First valve after a gas cylinder. Silane, ammonia or nitrogen at up to 14.7 MPa, high purity.

Datum: valve axis, on the plane of the tubes; x right, y up, z toward the operator.

- Inlet tube from the left, ending at x -22. Outlet tube upward, from y 22. Both 6.35 x 1, butt welded.
- Plastic seat: 7.08 diameter, underside at z 5, shoulder at z 6.9. It must never lift.
- Six foils, 16.8 diameter, clamped at z 8. They need a free chamber of 15 mm.
- Actuator: M18 x 1 neck from z 11.5; its hexagon starts at z 20.
- Spacers bear on the back at z -12, with two M4 screws from behind at (-10, -10) and (10, 10).
- No passage under 2.5 mm. Spring load 1,350 N.
- 400 a year.

The gas decides the material: 316L, which welds to the tubes and takes an electropolish. It is milled in one piece, 32 square and 31 deep without the stubs, so the only welds are those to the tubes.

Everything round the seat is cut on one axis: 9 mm of M18 x 1 thread, a 17 mm ledge for the foils, the 15 mm chamber and the 7 mm seat pocket. After the seat is pressed in, a ring punch closes a 0.3 mm lip over its shoulder. That holds it without a screw, though a worn seat then cannot be changed on site.

Gas enters from the left under the seat, rises through a 3 mm port, and leaves by a 2.5 mm port 5.5 off the axis to the upper stub. The stubs are 6 mm long for the welding head. Their 4.3 bore leaves 1 mm of wall, which carries about 31 MPa. The M4 holes are blind and pass 6 mm beside the passages.

The part in build123d (millimetres):

```python
"""Shut-off valve body."""

import math
from build123d import *

PITCH = {3: 0.5, 4: 0.7, 5: 0.8, 6: 1, 8: 1.25, 12: 1.75}
TUBE_D = 6.35
STUB = 6
BLOCK = 32
BLOCK_BACK = 12
BLOCK_TOP = 19
BLOCK_SCREW = 10
BLOCK_THREAD = 6.5
PASSAGE = 4.3
PORT = BLOCK / 2 + STUB
VALVE_PORT, SIDE_PORT, SIDE_PORT_R = 3, 2.5, 5.5
SIDE_PASSAGE = SIDE_PORT_R - SIDE_PORT / 2 - 0.1
SEAT_D = 7
SEAT_Z = 5
STAKE_LIP, STAKE_GROOVE = (0.3, 0.6), (7.7, 0.5, 0.32)  # a ring punch closes the pocket over the seat, and coins the seat to its height from the ledge
CHAMBER_D, CHAMBER_Z, LEDGE_D, LEDGE_Z = 15, 7.5, 17, 8
CAVITY_THREAD = 18
CAVITY_THREAD_Z = 10
MIDDLE = ((0, 0),)


def polar(r, *angles):
    return [(r * math.cos(math.radians(a)), r * math.sin(math.radians(a))) for a in angles]


def pad(size, z0, z1, at=MIDDLE, r=0, on=Plane.XY, mode=Mode.ADD):
    with BuildSketch(on.offset(z0)) as outline:
        with Locations(*at):
            RectangleRounded(size[0], size[1], r) if r else Rectangle(size[0], size[1])
    extrude(outline.sketch, amount=z1 - z0, dir=on.z_dir, mode=mode)


def boss(d, z0, z1, at=MIDDLE, on=Plane.XY, mode=Mode.ADD):
    with BuildSketch(on.offset(z0)) as outline:
        with Locations(*at):
            Circle(d / 2)
    extrude(outline.sketch, amount=z1 - z0, dir=on.z_dir, mode=mode)


def drill(d, z0, z1, at=MIDDLE, on=Plane.XY):
    boss(d, z0, z1, at, on, Mode.SUBTRACT)


def tap(d, face, depth, at=MIDDLE, on=Plane.XY):
    """A blind thread; its core hole runs three pitches further. A negative depth goes down."""
    drill(d, face, face + depth, at, on)
    drill(d - PITCH[d], face, face + depth + math.copysign(3 * PITCH[d], depth), at, on)


def revolved(points, mode=Mode.ADD, at=(0, 0)):
    """A closed outline of (radius, z) turned about an upright axis."""
    with BuildSketch(Plane((*at, 0), x_dir=(1, 0, 0), z_dir=(0, -1, 0))) as outline:
        Polygon(*points, align=None)
    revolve(outline.sketch, Axis((*at, 0), (0, 0, 1)), mode=mode)


def weld_port(at, angle, start, reach=PORT):
    """A weld end 6.35 on a block's side, with its passage drilled in as far as start."""
    on = Plane((*at, 0), x_dir=(0, 0, -1), z_dir=(*polar(1, angle)[0], 0))
    boss(TUBE_D, reach - STUB, reach, on=on)
    drill(PASSAGE, start, reach, on=on)


def valve_cavity(at, staked):
    """Thread, diaphragm ledge, chamber and seat pocket, as milled or as staked; the side port leads to a weld end on top."""
    for d, floor in ((CAVITY_THREAD, CAVITY_THREAD_Z), (LEDGE_D, LEDGE_Z), (CHAMBER_D, CHAMBER_Z), (VALVE_PORT, 0)):
        drill(d, floor, BLOCK_TOP, [at])
    (lip, high), (ring, wide, deep), r = STAKE_LIP, STAKE_GROOVE, SEAT_D / 2
    if staked:
        revolved([(0, SEAT_Z), (r, SEAT_Z), (r, CHAMBER_Z - high), (r - lip, CHAMBER_Z), (0, CHAMBER_Z)], Mode.SUBTRACT, at)
        revolved([((ring - wide) / 2, CHAMBER_Z), (ring / 2, CHAMBER_Z - deep), ((ring + wide) / 2, CHAMBER_Z)], Mode.SUBTRACT, at)
    else:
        drill(SEAT_D, SEAT_Z, CHAMBER_Z, [at])
    drill(SIDE_PORT, 0, CHAMBER_Z, [(at[0], at[1] + SIDE_PORT_R)])
    weld_port(at, 90, SIDE_PASSAGE)


def block_screws(second=(0, 0)):
    return [(-BLOCK_SCREW, -BLOCK_SCREW), (second[0] + BLOCK_SCREW, second[1] + BLOCK_SCREW)]


staked = True
angle = 180
staked = staked

with BuildPart() as body:
    pad((BLOCK, BLOCK), -BLOCK_BACK, BLOCK_TOP)
    valve_cavity((0, 0), staked)
    weld_port((0, 0), angle, -PASSAGE / 2)
    tap(4, -BLOCK_BACK, BLOCK_THREAD, block_screws())

result = body.part
```
